Design the middle leg of a three-phase transformer core, on which one coil sits. All dimensions are in mm from its centre, z up.

- It carries the flux for 4 V a turn at 60 Hz, at no more than 1.5 T.
- Upper and lower yokes, 120 deep, have inner edges at z ±165 and 90° notches for the limb. The notches' tips lie at z ±205 and ±215 in turn, changing with every 2.4 mm packet. Half a packet with ±205 lies at front and rear.
- The coil's former has a bore of 93 × 128. Wedge pairs 4 thick fill the space at front and rear.
- The coil is lowered over the limb from above.
- At 35 % load the core and windings together may lose 373 W.
- Production: 3,000 transformers a year, one such limb in each.

The bore and the flux limit settle the section: 90 × 120 mm. That leaves 1.5 mm at each flank for lowering the coil, and 4 mm at front and rear for the wedges. With 2.3 mm of steel in each 2.4 mm packet, flux density is 4 / (4.44 × 60 × 0.0108 × 0.958) = 1.45 T.

Grain-oriented steel, 0.23 mm thick, keeps the loss down as long as flux follows the grain. The sheets are sheared from strip with the grain along the limb, and both ends are cut to a 90° point that fits the yokes' notches. The flux so turns into the yokes across a 45° joint.

Two lengths, 410 and 430 mm from point to point, alternate in packets of ten sheets. Every joint is then lapped by 10 mm, and the neighbouring packets carry flux past its gap. The outermost half packets are short, to suit the yokes.

The limb has no holes, so its full section carries flux.

The part in build123d (millimetres):

```python
"""Centre limb."""

from build123d import *

LIMB_W = 90
STACK = 120
WINDOW_H = 330
PACKET_T = 2.4
CORE_LAP = 10
PACKET_PAIRS = round(STACK / (2 * PACKET_T))
SLEEVE_HOLE = 14.5
BOTH = (-1, 1)


def laminations(long, short, packets, holes=()):
    """A stack of sheared strips, in which so many packets of the short outline lie in turn with those of the long one."""
    with BuildPart() as laps:
        with BuildSketch(Plane.XZ):
            Polygon(*long, align=None)
            Polygon(*short, align=None, mode=Mode.SUBTRACT)
        extrude(amount=PACKET_T / 2, both=True)
    with BuildPart() as stack:
        with BuildSketch(Plane.XZ):
            Polygon(*long, align=None)
            for hole in holes:
                with Locations(hole):
                    Circle(SLEEVE_HOLE / 2, mode=Mode.SUBTRACT)
        extrude(amount=STACK / 2, both=True)
        with GridLocations(0, 2 * PACKET_T, 1, packets):
            add(laps.part, mode=Mode.SUBTRACT)
    return stack.part


half = LIMB_W / 2
short, long = ([(0, -z - half), (half, -z), (half, z), (0, z + half), (-half, z), (-half, -z)] for z in ((WINDOW_H + s * CORE_LAP) / 2 for s in BOTH))

result = laminations(long, short, PACKET_PAIRS + 1)
```
